We need the hub that joins a front wheel's tyre to its gearbox on an indoor service robot; 200 a year.

Measure from the gearbox's output face, outward along the axle. That face is 36 mm across, with eight M4 threads, 8 deep, on a 28 mm circle, and a centring recess 16 mm across and 2.5 deep. In the middle of the recess opens a tube of 6.4 mm bore, which runs back through the gearbox to its drive board; no cable passes through it. Around the face the standing gearbox case comes to 0.5 mm behind it.

The tyre is a bought polyurethane ring, 120 mm bore, 152 outside and 40 wide. It must sit from 2 to 42 mm.

Each wheel carries up to 505 N and passes 20 N m at peak. The screws must be reachable from outside with the tyre on. Floors are dry, with some mopping.

The hub is a cup: a web on the gearbox and a rim under the tyre. At 200 a year it is turned from 6061 bar, drilled in a jig and anodised against damp floors; no casting tool is needed.

A 15.95 mm spigot, 2 long, centres it in the recess. The web is 8 mm thick, so M4 × 14 screws reach 6 mm into the 8 mm threads. At peak torque each of the eight carries 20 / 0.014 / 8 = 179 N. Outside 36 mm the back steps away by 0.5, which leaves 1 mm to the standing case.

The rim is 5 mm thick and 119.88 across, which leaves 0.06 all round for adhesive. Over the full 40 mm width the glue sees only about 0.02 MPa at 20 N m. A lip 1.5 mm thick stops the tyre at 2 mm. The cup opens outward, so a long key reaches all the screws.

Web and spigot are solid. Nothing needs a bore here, and one would lie open over the gearbox's tube, so that mop water splashed into the cup could run through to the drive board.

The part in CadQuery (millimetres):

```python
"""Wheel hub."""

import cadquery as cq

CLEAR = {1.6: 1.8, 2: 2.2, 2.5: 2.9, 3: 3.4, 4: 4.5, 5: 5.5, 6: 6.6, 8: 9, 10: 11}
SLIP = 0.05
GLUE = 0.06
LEAD_IN = 0.3
PILOT = 2
S17_OUT = (36, 28, 8, 4, 16)  # diameter, bolt circle, screws, thread, pilot
TYRE_W = 40
TYRE_BORE = 120
HUB_T = 8


def hub_section():
    """Web and spigot are solid: they cover the gearbox's tube, which leads to the drive board."""
    r, pilot_r, end = (TYRE_BORE - 2 * GLUE) / 2, (S17_OUT[4] - SLIP) / 2, TYRE_W + 2
    return [
        (0, -PILOT),
        (pilot_r - LEAD_IN, -PILOT),
        (pilot_r, -PILOT + LEAD_IN),
        (pilot_r, 0),
        (18, 0),
        (18, 0.5),
        (r + 2, 0.5),
        (r + 2, 2),
        (r, 2),
        (r, end - 1),
        (r - 1, end),
        (r - 5 + 0.5, end),
        (r - 5, end - 0.5),
        (r - 5, HUB_T + 2),
        (r - 5 - 2, HUB_T),
        (0, HUB_T),
    ]


output_holes = (
    cq.Workplane("XY")
    .polarArray(S17_OUT[1] / 2, 0, 360, S17_OUT[2])
    .circle(CLEAR[S17_OUT[3]] / 2)
    .extrude(HUB_T)
)

hub = (
    cq.Workplane("XZ")
    .polyline(hub_section())
    .close()
    .revolve(360, (0, 0, 0), (0, 1, 0))
    .cut(output_holes)
)

result = hub
```
